A small brushed motor stands shaft up in a plastic cup on a toy quadcopter, and this piece keeps it down when someone pulls the propeller off with up to 35 N. Heights count from the motor's front face. The can is 7 mm across, with a 2.5 mm bearing boss 0.5 high; the cup is 9.1 mm across and ends at -4.9. Three barbs on the cup, at 60°, 180° and 300°, are 1.8 wide, stand out 0.42 and have square undersides at -7.5. Spokes join the cup at 0°, 120° and 240°, below -6.2. The propeller's hub, 6.4 across, turns at +1.5. The motor runs hot in a climb. 800,000 a year.

The cap has to spring over the barbs once and then hold 35 N. PP suits that, as it bends far without cracking, and moulding gives the whole shape without slides.

A 0.8 mm wall surrounds the can. The top is 0.8 mm thick, which leaves 0.7 mm under the turning hub; its 3.1 mm hole clears the bearing boss.

Three loops hang down over the barbs, between the spokes. Each takes a third of 35 N on a crossbar 0.95 mm high and 0.85 mm thick, over a 2 mm opening: 11.7 x 2 / 12 on 0.128 mm³ is 15 MPa with its ends held. The crossbars sit 0.25 mm below the barbs, so they snap home despite moulding scatter.

That play would let the cap rattle, so three crush ribs grip the can. Three vents, 2.6 mm wide, open the shoulder between the loops and let heat out.

CAD program (FreeCAD, mm):

```python
"""Motor cap. Three loops snap over the barbs of a cup and keep the motor down. Here z counts from the foot of the cup; the motor's front face is at MOTOR_Z."""

import math
import FreeCAD as App
import Part
from FreeCAD import Vector

GAP = 0.1  # at seams
MOTOR_D = 7
MOTOR_NOSE_D = 2.5
MOTOR_Z = 20.4
CUP_TOP_Z = 15.5
CUP_R = 4.55
LOOP_ANGLES = (60, 180, 300)
BARB_W = 1.8
BARB_Z = 12.9
BARB_PLAY = 0.25
CRUSH = 0.1
CAP_WALL, LOOP_W, LOOP_Z, LOOP_TOP_Z, VENT_W, VENT_Z = 0.8, 3.9, 11.7, 19.8, 2.6, 19

ORIGIN, UP = Vector(0, 0, 0), Vector(0, 0, 1)


def tan(angle):
    return math.tan(math.radians(angle))


def block(x0, x1, y0, y1, z0, z1, lean, at=None):
    """A block, true at height `at`, drawn from z0 to z1; it narrows upward by `lean` degrees."""
    at = z0 if at is None else at
    outlines = []
    for z in (z0, z1):
        d = (z - at) * tan(lean)
        corners = [(x0 + d, y0 + d), (x1 - d, y0 + d), (x1 - d, y1 - d), (x0 + d, y1 - d)]
        outlines.append(Part.makePolygon([Vector(x, y, z) for x, y in corners + corners[:1]]))
    return Part.makeLoft(outlines, True, True)


def profile(points, y=0):
    """A face from points (radius, z), upright at the given y."""
    return Part.Face(Part.makePolygon([Vector(r, y, z) for r, z in points + points[:1]]))


def turned(points):
    """A profile (radius, z) revolved about the upright axis."""
    return profile(points).revolve(ORIGIN, UP, 360)


def radial_bar(points, width, angle):
    """A profile (radius, z) on one side of the axis, `width` wide."""
    return profile(points, -width / 2).extrude(Vector(0, width, 0)).rotated(ORIGIN, UP, angle)


def cap_bore():
    inner, top = MOTOR_D / 2 + 0.05, MOTOR_Z + CAP_WALL
    return turned([(0, CUP_TOP_Z), (inner + 0.3, CUP_TOP_Z), (inner + 0.05, CUP_TOP_Z + 0.4), (inner, MOTOR_Z), (MOTOR_NOSE_D / 2 + 0.3, MOTOR_Z), (MOTOR_NOSE_D / 2 + 0.3, top), (0, top)])


def cap_vents():
    return [radial_bar([(2.8, VENT_Z), (6, VENT_Z), (6, MOTOR_Z + 1), (2.8, MOTOR_Z + 1)], VENT_W, angle + 60) for angle in LOOP_ANGLES]


outer, top = MOTOR_D / 2 + 0.05 + CAP_WALL, MOTOR_Z + CAP_WALL
cap = turned([(0, CUP_TOP_Z + GAP), (outer + 0.04, CUP_TOP_Z + GAP), (outer - 0.03, top - 0.6), (outer - 0.6, top), (0, top)])
band = turned([(CUP_R + GAP, LOOP_Z), (CUP_R + GAP + CAP_WALL + 0.05, LOOP_Z), (CUP_R + CAP_WALL + 0.05, LOOP_TOP_Z - 1), (outer - 0.2, LOOP_TOP_Z), (outer - 0.2, CUP_TOP_Z + GAP), (CUP_R + GAP, CUP_TOP_Z + GAP)])
band = band.rotated(ORIGIN, UP, 180)  # puts the seam of the revolved faces opposite the loop
loop = band.common(block(2, 7, -LOOP_W / 2, LOOP_W / 2, LOOP_Z, top, 0.6, BARB_Z))
loop = loop.cut(block(2, 7, -BARB_W / 2 - GAP, BARB_W / 2 + GAP, BARB_Z - BARB_PLAY, top, -0.6))
cap = cap.multiFuse([loop.rotated(ORIGIN, UP, angle) for angle in LOOP_ANGLES]).removeSplitter()
cap = cap.cut(cap_bore())
for vent in cap_vents():
    cap = cap.cut(vent)
tip = MOTOR_D / 2 - CRUSH  # three crush ribs keep the cap from rattling on the can
cap = cap.multiFuse([radial_bar([(tip + 0.35, VENT_Z - 2.9), (4, VENT_Z - 2.9), (4, VENT_Z), (tip, VENT_Z), (tip, VENT_Z - 2)], 0.7, angle + 60) for angle in LOOP_ANGLES])

result = cap.removeSplitter()
Part.show(result)
```
